Visible body of a card-operated swing handle, read through its head. Indoors; 10,000 a year. Datum: spindle axis on the door's face; x across, y up, z out, mm.
- Chassis plate, 2 thick, lies on the door inside your edge. Its posts end at z 14 at (±10, 23) and z 3.4 at (±14.8, −122); 2.2 thread-forming screws reach 5.1 beyond.
- Lever, shut: 26 wide, round about the spindle; z 11.5 to 25 down to y −130, then only a tab, its arched underside at z 22 in the middle and 19.6 at the edges, to y −143.5. Lifts, turns both ways, is pressed home with 30 N.
- Behind it: spindle flange, 25 diameter, top z 12; lever's barrel, 19 wide, end centres y −97.1 and −110.8; control board, front z 5.6.
- Reader board: 34 wide, y 29 to 79.5, front z 20, upper corners cut from (±17, 72) to (±13.8, 79.5), screws (0, 38.5), (0, 66.5).
- Coil 26 x 22, centre y 52.5, z 23.7 to 25.2.
- Light bar 30.5 x 4.4, arched to radius 110, top y 81.7; feet at (±11.5, 76.5), front z 24.
- Limits: 46 wide, 32 out.

Cards must be read through it, so it can't be metal. PC-ABS V0, injection moulded, suits a shell round electronics. Walls are 2 mm, thinned to 1.5 round the pocket and to 1.1 at the head's end, where the light bar's window cuts into the wall. The rim beside the lever is solid, up to 3.6 mm thick, and may show sink marks. Every face draws along one line: 1.5° on the sides, 2° in the pocket.

The head is 28.4 high, because the coil's front at 25.2 still needs its lands and a 2 mm wall. Beside the lever 22.4 is enough.

The pocket leaves at least 1.8 mm beside the lever. Its floor at z 11.5 has a 26 mm hole for the spindle flange and an oval one for the barrel. The oval's edge slopes at 47°, to lead the barrel in when the lever is pressed home slightly off line.

Bosses with 1.8 mm pilot holes take the chassis and reader board screws from behind, so none shows. Two lands carry the coil, and two more stop the light bar's feet. A 2 mm deep rebate hides the chassis plate. The radio symbol is sunk 0.4 mm in the middle and, as the face is domed, 0.24 mm at its outer edges.

CAD program (CadQuery, mm):

```python
"""Housing."""

from math import atan2, cos, hypot, pi, radians, sin, tan
import cadquery as cq

WIDTH, DEPTH, HEAD_END, FOOT_END = 41, 28.4, 83.5, -136
WAIST, SLOPE = 22.4, (16.5, 28.5)  # height beside the lever, and where it climbs to the head
FACE_HALF, CROWN, SHOULDER = 17.3, 1.5, 8
END_HALF, CORNER, ARCH = 17.5, 7.5, 110
BEVEL, BEVEL_ANGLE, BEVEL_R = 6.8, 32, 80
WALL, POCKET_WALL, DRAFT = 2, 1.5, 1.5
POCKET_R, POCKET_END, POCKET_FLOOR = 15, -133, 11.5
LIGHT_W, LIGHT_H, LIGHT_TOP = 30.5, 4.4, 81.7
LIGHT_BACK, LIGHT_FOOT_X, LIGHT_FOOT_Y = 23, 11.5, 76.5
SYMBOL_Y, SYMBOL_ARCS, SYMBOL_SPAN = 50, (3.1, 5.3), 84
CORE_Y = -102.5
LOBE_PITCH = 10.8
BARREL_R = 9.5
SHROUD = 2.9
FLANGE_D = 25
PLATE_T = 2
RIM = 1.2
CASE_SCREWS = [(side * x, y, z) for x, y, z in ((10, 23, 12.6), (14.8, -122, 2)) for side in (-1, 1)]  # seats of the heads
SEAT_T = 1.4
BOARD_T = 1.6
READER_Z = 18.4
READER_SCREWS = [(0, 38.5), (0, 66.5)]
AERIAL_Y = 52.5
AERIAL_Z = 23.7
AERIAL_W = 26
AERIAL_T = 1.5


def pad(x0, x1, y0, y1, z0, z1, angle=1.0):
    """A drafted rib or pocket, sized at z0."""
    w, h = abs(x1 - x0), abs(y1 - y0)
    if angle < 0:  # drawn from its wide end
        flare = 2 * abs(z1 - z0) * tan(radians(-angle))
        w, h, z0, z1, angle = w + flare, h + flare, z1, z0, -angle
    return cq.Workplane(origin=((x0 + x1) / 2, (y0 + y1) / 2, z0)).rect(w, h).extrude(z1 - z0, taper=angle)


def post(x, y, d, z0, z1, angle):
    """A drafted round boss or hole, sized at z0."""
    height = abs(z1 - z0)
    end_r = d / 2 - height * tan(radians(angle))
    return cq.Workplane(obj=cq.Solid.makeCone(d / 2, end_r, height, cq.Vector(x, y, z0), cq.Vector(0, 0, z1 - z0)))


def oval(r, z0, z1, angle, longer=0.0):
    """An upright oval for the lever's barrel, lengthened downward where the lever swings."""
    return (
        cq.Workplane(origin=(0, CORE_Y - longer / 2, z0))
        .slot2D(LOBE_PITCH + longer + 2 * r, 2 * r, 90)
        .extrude(z1 - z0, taper=angle)
    )


def tongue(r, end, corner, z0, z1, angle):
    """The pocket's shape, like the lever's: round about the spindle, square below."""
    return (
        cq.Workplane(origin=(0, 0, z0))
        .moveTo(r, 0)
        .lineTo(r, end + corner)
        .tangentArcPoint((r - corner, end), relative=False)
        .lineTo(corner - r, end)
        .tangentArcPoint((-r, end + corner), relative=False)
        .lineTo(-r, 0)
        .tangentArcPoint((r, 0), relative=False)
        .close()
        .extrude(z1 - z0, taper=angle)
    )


def outline(inset, height, wider=0.0):
    """The housing's plan, drafted upward: an arched head and four cut corners."""
    rise = END_HALF**2 / (2 * ARCH)
    half, corner, top = WIDTH / 2 + wider, CORNER * (1 + wider / (WIDTH / 2 - END_HALF)), HEAD_END - rise
    turn = atan2(half - END_HALF, corner)  # between the sides and the corner cuts
    along, across = inset * tan(turn / 2), inset * tan(pi / 4 - turn / 2)
    # the upper corner cuts run on past the arch, which then trims them
    side = [
        (2 * END_HALF - half - across, top + corner - inset),
        (half - inset, top - corner - along),
        (half - inset, FOOT_END + corner + along),
        (END_HALF - across, FOOT_END + inset),
    ]
    plan = cq.Workplane().polyline(side + [(-x, y) for x, y in side[::-1]]).close()
    arch_r = ARCH + rise / 2
    arch = post(0, HEAD_END - arch_r, 2 * (arch_r - inset), 0, height, DRAFT)
    return plan.extrude(height, taper=DRAFT).intersect(arch)


def half_section(inset, deep, r):
    """One side of the housing's cross-section from crown to foot, its two upper corners rounded by r."""
    lean = tan(radians(DRAFT))
    shoulder_x, shoulder_z = WIDTH / 2 - lean * (WAIST - SHOULDER), WAIST - SHOULDER
    crown_r = (FACE_HALF**2 + CROWN**2) / (2 * CROWN)
    crown_z = WAIST - crown_r
    upper = atan2(shoulder_x - FACE_HALF, SHOULDER - CROWN)  # which way the two flanks face
    lower = radians(DRAFT)
    d = inset + r

    # centre of the rounding between crown and upper flank
    out = FACE_HALF * cos(upper) + (WAIST - CROWN - crown_z) * sin(upper) - d
    up = ((crown_r - d) ** 2 - out**2) ** 0.5
    face = (out * cos(upper) - up * sin(upper), crown_z + out * sin(upper) + up * cos(upper))
    crown = atan2(face[1] - crown_z, face[0])

    # centre of the rounding between the flanks
    reach = d / (1 + cos(upper - lower))
    shoulder = (shoulder_x - reach * (cos(upper) + cos(lower)), shoulder_z - reach * (sin(upper) + sin(lower)))

    points = [
        (x + r * cos(a), z + r * sin(a))
        for (x, z), a0, a1 in ((face, crown, upper), (shoulder, upper, lower))
        for a in (a0, (a0 + a1) / 2, a1)
    ]
    foot_z = WAIST - deep + inset
    return points + [(WIDTH / 2 - lean * foot_z - inset / cos(lower), foot_z)]


def housing_body(inset=0.0):
    """The housing as a solid; with an inset, the room inside it."""
    start, deep = FOOT_END - 5, 31

    run, climb = SLOPE[1] - SLOPE[0], DEPTH - WAIST
    length = hypot(run, climb)
    c, s = run / length, climb / length
    t0, t1 = (r * s / (1 + c) for r in (12, deep + 1))  # tangent lengths of the two bends
    spine = (
        cq.Workplane("YZ")
        .moveTo(start, WAIST)
        .lineTo(SLOPE[0] - t0, WAIST)
        .tangentArcPoint((SLOPE[0] + t0 * c, WAIST + t0 * s), relative=False)
        .lineTo(SLOPE[1] - t1 * c, DEPTH - t1 * s)
        .tangentArcPoint((SLOPE[1] + t1, DEPTH), relative=False)
        .lineTo(HEAD_END + 5, DEPTH)
        .wire()
    )

    right = half_section(inset, deep, 1 if inset else 1.5)
    left = [(-x, z) for x, z in right]
    body = (
        cq.Workplane("XZ", origin=(0, start, 0))
        .moveTo(*right[0])
        .threePointArc(right[1], right[2])
        .lineTo(*right[3])
        .threePointArc(right[4], right[5])
        .lineTo(*right[6])
        .lineTo(*left[6])
        .lineTo(*left[5])
        .threePointArc(left[4], left[3])
        .lineTo(*left[2])
        .threePointArc(left[1], left[0])
        .threePointArc((0, WAIST - inset), right[0])
        .close()
        .sweep(spine, transition="transformed")
    )

    body = body.intersect(outline(inset, DEPTH + 1, wider=2))
    tilt = radians(BEVEL_ANGLE)
    for way, y, z in ((1, HEAD_END - BEVEL, DEPTH), (-1, FOOT_END + BEVEL, WAIST)):  # arched bevels at both ends
        up = cq.Vector(0, way * sin(tilt), cos(tilt))
        plane = cq.Plane(cq.Vector(0, y, z) - up * BEVEL_R, up, cq.Vector(0, -cos(tilt), way * sin(tilt)))
        body = body.intersect(cq.Workplane(plane).cylinder(500, BEVEL_R - inset))
    if not inset:
        body = body.edges().filter(lambda e: e.BoundingBox().zmax > 1).fillet(1.2)
    return body


def light_window(play):
    half = LIGHT_W / 2 + play
    return (
        pad(-half, half, LIGHT_TOP - 10, LIGHT_TOP + 10, 0, DEPTH + 1, 0.5)
        .intersect(post(0, LIGHT_TOP - ARCH, 2 * (ARCH + play), 0, DEPTH + 1, 0.5))
        .cut(post(0, LIGHT_TOP - ARCH, 2 * (ARCH - LIGHT_H - play), 0, DEPTH + 1, -0.5))
    )


def wave(r, width, z):
    """The outline of one radio wave, an arc with round ends."""
    a, inner, outer = radians(SYMBOL_SPAN / 2), r - width / 2, r + width / 2
    tip = (r * cos(a) - width / 2 * sin(a), r * sin(a) + width / 2 * cos(a))
    return (
        cq.Workplane(origin=(0, SYMBOL_Y, z))
        .moveTo(outer * cos(a), -outer * sin(a))
        .threePointArc((outer, 0), (outer * cos(a), outer * sin(a)))
        .threePointArc(tip, (inner * cos(a), inner * sin(a)))
        .threePointArc((inner, 0), (inner * cos(a), -inner * sin(a)))
        .threePointArc((tip[0], -tip[1]), (outer * cos(a), -outer * sin(a)))
        .close()
        .val()
    )


room = housing_body(WALL)
room = room.cut(tongue(POCKET_R + POCKET_WALL + 0.3, FOOT_END, 1, DEPTH, POCKET_FLOOR - WALL, 2))
room = room.cut(pad(-WIDTH, WIDTH, FOOT_END, 5, WAIST - SHOULDER + 1.5, DEPTH, -2))
for x, y, z in CASE_SCREWS:
    room = room.cut(post(x, y, 4.6, z + SEAT_T, DEPTH, -0.7))
    if y < 0:
        room = room.cut(pad(x, 1.4 * x, y - 1.5, y + 1.5, z + SEAT_T, DEPTH, -0.7))
for x, y in READER_SCREWS:
    room = room.cut(post(x, y, 4.6, READER_Z + BOARD_T, DEPTH, -0.7))
for x in (-LIGHT_FOOT_X, LIGHT_FOOT_X):
    room = room.cut(pad(x - 1, x + 1, LIGHT_FOOT_Y - 2.5, LIGHT_FOOT_Y + 1, DEPTH, LIGHT_BACK + 1))
for x in (0.75 - AERIAL_W / 2, AERIAL_W / 2 - 0.75):  # lands for the coil
    room = room.cut(pad(x - 0.8, x + 0.8, AERIAL_Y - 7, AERIAL_Y + 7, DEPTH, AERIAL_Z + AERIAL_T))

housing = housing_body().cut(room)
housing = housing.cut(outline(RIM, PLATE_T))  # rebate for the chassis
pocket = tongue(POCKET_R + 0.3, POCKET_END, 2, DEPTH, POCKET_FLOOR, 2).faces("<Z").edges().fillet(1)
housing = housing.cut(pocket)
housing = housing.cut(cq.Workplane(origin=(0, 0, POCKET_FLOOR)).circle((FLANGE_D + 1) / 2).extrude(-WALL))
housing = housing.cut(oval(BARREL_R + 0.7, POCKET_FLOOR, POCKET_FLOOR - WALL, 0, longer=SHROUD + 0.6))
housing = housing.cut(oval(BARREL_R + 2.3, POCKET_FLOOR, POCKET_FLOOR - WALL, 47, longer=SHROUD + 0.6))  # leads the barrel in
housing = housing.cut(light_window(0.3))

# radio waves, sunk into the head
sunk = DEPTH - 0.4
dot = post(0, SYMBOL_Y, 2.8, DEPTH, sunk, 10).cut(post(0, SYMBOL_Y, 1.2, DEPTH, sunk, -10))
housing = housing.cut(dot)
for r in SYMBOL_ARCS:
    groove = cq.Workplane(obj=cq.Solid.makeLoft([wave(r, 0.9, DEPTH), wave(r, 0.9 - 0.8 * tan(radians(10)), sunk)], True))
    housing = housing.cut(groove).cut(groove.mirror("YZ"))

for x, y, z in CASE_SCREWS:  # pilot holes
    housing = housing.cut(post(x, y, 1.8, z + SEAT_T, z + (10.5 if y > 0 else 7.6), 0.5))
for x, y in READER_SCREWS:
    housing = housing.cut(post(x, y, 1.8, READER_Z + BOARD_T, DEPTH - WALL, 0.5))

result = housing
```
